- Body of a fingerless glove for the sound hand. It carries a sensor that reads how far the index finger bends.
- Datum: middle of the wrist hem, y toward the fingers, index finger at negative x.
- The hand is 190 mm round; the two middle fingers are up to 75 mm round at the root and the outer two 65 mm.
- Three U-shaped gussets, 7 mm wide and 26 mm deep, are sewn in between the fingers at 22.5 mm pitch.
- On the palm, a thumb stall joins round a hole of 28 x 20 mm at (-21, 38), turned by 8°.
- On the back, a binding of 40 x 30 mm, 5.5 mm wide, is centred at (-7, 52). A tab closes the wrist below it.
- The sensor's sleeve is 8 mm wide and runs along x = -32 from y = 44 to 99.
- It must let sweat out. 20,000 a year.

The glove has to follow the hand closely or the sensor reads slack, so the shell is a sleeve of 1.5 mm neoprene with 191 mm inside. It is 82 mm wide, 25 mm high and 112 mm long.

Three slots of 7 x 26 mm take the gussets. They leave 15.5 mm of width for each middle finger, which with 22 mm of height gives 75 mm round.

On the back, an opening of 29 x 19 mm runs into a slit down to the hem, so the wrist spreads for the hand. The binding lies on the cloth round the opening, flush with its edge. The seam that makes the sleeve is on the palm, clear of the sensor and the thumb hole.

Thirteen vents of 1.5 mm let sweat out, clear of the sensor's sleeve. The flat piece is cut with a steel-rule die, which has a tube punch for each vent, and then rolled. It must not be cut by laser: neoprene contains chlorine, and gives off hydrogen chloride when it burns, which harms the lungs and corrodes the machine.

The model, in build123d:

```python
"""Mirror shell."""

from build123d import *

AHEAD = (Align.CENTER, Align.MIN)
MIRROR_W, MIRROR_L, MIRROR_T = 82, 112, 1.5
MIRROR_H, MIRROR_R = 25, 8  # 191 round the hand, 65 round the outer fingers and 75 round the middle ones
SLOT_PITCH = 22.5
SLOT_W = 7
SLOT_L = 26
KEYHOLE_AT = (-7, 52)
KEYHOLE = (40, 30)
BINDING_W = 5.5
SLIT_W = 0.6
VENTS = [(x, y) for x in (-11, 11, 31) for y in (89, 97, 105)] + [(1, 81), (23, 81), (31, 68), (-31, 105)]
VENT_D = 1.5
STALL_AT = (-21, 38)
STALL_HEADING = 8
THUMB_HOLE = (20, 28)


def loop(width, height, radius, thickness, start, end):
    """A cloth sleeve about y."""
    with BuildPart() as part:
        with BuildSketch(Plane.XZ.offset(-end)):
            for inset, mode in ((0, Mode.ADD), (thickness, Mode.SUBTRACT)):
                if 2 * radius < height:
                    RectangleRounded(width - 2 * inset, height - 2 * inset, radius - inset, mode=mode)
                else:
                    SlotOverall(width - 2 * inset, height - 2 * inset, mode=mode)
        extrude(amount=end - start)
    return part.part


with BuildPart() as part:
    with Locations((0, 0, MIRROR_H / 2)):
        add(loop(MIRROR_W, MIRROR_H, MIRROR_R, MIRROR_T, 0, MIRROR_L))
    with BuildSketch():
        with Locations((0, MIRROR_L)), GridLocations(SLOT_PITCH, 0, 3, 1):
            SlotOverall(2 * SLOT_L, SLOT_W, rotation=90)
    extrude(amount=MIRROR_H, mode=Mode.SUBTRACT)
    with BuildSketch(Plane.XY.offset(MIRROR_H)):
        with Locations(KEYHOLE_AT):
            SlotOverall(KEYHOLE[0] - 2 * BINDING_W, KEYHOLE[1] - 2 * BINDING_W)
            Rectangle(SLIT_W, MIRROR_L, align=(Align.CENTER, Align.MAX))
        with Locations(*VENTS):
            Circle(VENT_D / 2)
    extrude(amount=-MIRROR_T, mode=Mode.SUBTRACT)
    with BuildSketch():  # palm seam and thumb hole
        Rectangle(SLIT_W, MIRROR_L, align=AHEAD)
        with Locations(STALL_AT):
            SlotOverall(THUMB_HOLE[1], THUMB_HOLE[0], rotation=90 + STALL_HEADING)
    extrude(amount=MIRROR_T, mode=Mode.SUBTRACT)

result = part.part
```
